A robot's swinging arm is a box, and this is its left side. With the swing axis as origin, z along the arm and y towards its underside, it turns on a fixed 5 mm bush and must stop, leaning 10 degrees back from upright, against a second one 12 mm straight below the axis; the swing is 100 degrees, down to level on a stop screw, with 5 spare for setting this lower. It holds a servo (case 40.6 × 20 mm, holes 48 × 10 mm) lengthwise, centred at y = −16, z = 65 mm. A 6 mm floor plate meets it at y = 26 to 32 mm, with 12 mm tabs at z = 60 and 82 mm, and a 3 mm front plate at y = −31 mm, from z = 40 to 90 mm. With the arm level, a bracket's foot lies 38 mm below the axis, reaching 16 mm along the arm. The swing servo can stall at 2.2 N m. One a year.

All its features are cut-outs in one plane, so it is a laser-cut sheet, 3 mm acrylic, which also cements well to the other plates. Laser-cut edges craze under solvent cement, so the plate is first annealed for two hours at 80 °C.

Round the axis is a boss of 19 mm radius with a reamed 5 mm bore. A curved slot, 5.2 mm wide on a 12 mm radius, runs through 105 degrees; its end stops the raised arm. If the swing servo stalls there, 2.2 N m / 12 mm = 183 N bears on 5 × 3 mm: 12 MPa.

The plate is 68 mm wide at the box, from y = −31 to 37 mm. Towards the axis it is drawn in to y = 24 mm, since at full width it would touch the bracket's foot at the lowest setting.

The servo's window is 0.3 mm clear all round. Two slots take the floor's tabs with 0.1 mm a side, and an 18 mm tab on the front edge locates the front plate while the cement sets.

The model, in OpenSCAD:

```openscad
// Left cheek. Holds the push servo and turns on the pivot; one end of its curved slot stops the raised arm.
//
// Drawn flat: x here is the arm's y, and y here is the arm's z, both from the swing axis. The outer face lies on z = 0, and the inner one on z = 3.

$fn = 96;

SIDES = [-1, 1];
M3_CLEAR = 3.4;
SERVO_L = 40.6;
SERVO_W = 20;
SERVO_SHAFT = 10;
SERVO_HOLES = [for (i = SIDES, j = SIDES) [-SERVO_SHAFT + i * 24, j * 5]];
SERVO_WINDOW = [SERVO_L + 0.6, SERVO_W + 0.6];
ACRYLIC_T = 3;
LEAN = 10;
SWING_RANGE = 90 + LEAN;  // level on its stop screw
SWING_SPARE = 5;          // the room to set this lower
CHEEK_FRONT = -31;
CHEEK_BACK = 37;
CHEEK_TOP = 93.5;
CHEEK_BOSS_R = 19;
CHEEK_KNEE = 36;
CHEEK_WAIST = 24;
CHEEK_STEP = 48;
CHEEK_CORNER_R = 3;
WEB_Z = [40, 90];
WEB_TAB = 18;
BED_TAB = 12;
BED_TAB_Z = [60, 82];
TAB_PLAY = 0.2;
CRANK_Y = -16;
CRANK_Z = 55;
PIVOT_BORE = 5;
STOP_R = 12;
RAM_BACK = 16;
CARRIAGE_H = 10;
BED_T = 6;
BED_BACK = RAM_BACK + CARRIAGE_H + BED_T;
eps = 0.01;

// Points of an arc about c, from angle a to angle b
function arc(c, r, a, b) =
    let (n = ceil(abs(b - a) * $fn / 360))
    [for (i = [0:n]) let (t = a + (b - a) * i / n) c + r * [cos(t), sin(t)]];

module outline() {
    r = CHEEK_CORNER_R;
    polygon(concat(
        arc([0, 0], CHEEK_BOSS_R, 180, 360),
        [[CHEEK_WAIST, 14]],
        arc([CHEEK_WAIST + r, CHEEK_STEP - r], r, 180, 90),
        arc([CHEEK_BACK - r, CHEEK_STEP + r], r, -90, 0),
        arc([CHEEK_BACK - r, CHEEK_TOP - r], r, 0, 90),
        arc([CHEEK_FRONT + r, CHEEK_TOP - r], r, 90, 180),
        [[CHEEK_FRONT, CHEEK_KNEE]]
    ));
}

module web_tab() {
    translate([CHEEK_FRONT, (WEB_Z[0] + WEB_Z[1]) / 2])
        square([2 * ACRYLIC_T, WEB_TAB], center = true);
}

module bed_slots() {
    for (z = BED_TAB_Z)
        translate([BED_BACK - BED_T / 2, z])
            square([BED_T + TAB_PLAY, BED_TAB + TAB_PLAY], center = true);
}

module stop_slot() {
    r = (PIVOT_BORE + 0.2) / 2;
    start = 270 - LEAN;
    end = start + SWING_RANGE + SWING_SPARE;
    polygon(concat(
        arc([0, 0], STOP_R + r, start, end),
        arc([0, 0], STOP_R - r, end, start)
    ));
    for (a = [start, end])
        rotate(a) translate([STOP_R, 0]) circle(r);
}

module servo_window() {
    translate([CRANK_Y, CRANK_Z + SERVO_SHAFT])
        rotate(90)
            offset(r = 1)
                square([SERVO_WINDOW[0] - 2, SERVO_WINDOW[1] - 2], center = true);
}

module cheek() {
    difference() {
        linear_extrude(ACRYLIC_T) {
            outline();
            web_tab();
        }
        translate([0, 0, -eps])
            linear_extrude(ACRYLIC_T + 2 * eps) {
                bed_slots();
                circle(PIVOT_BORE / 2);
                stop_slot();
                servo_window();
                for (p = SERVO_HOLES)
                    translate([CRANK_Y + p[1], CRANK_Z - p[0]])
                        circle(M3_CLEAR / 2);
            }
    }
}

cheek();
```
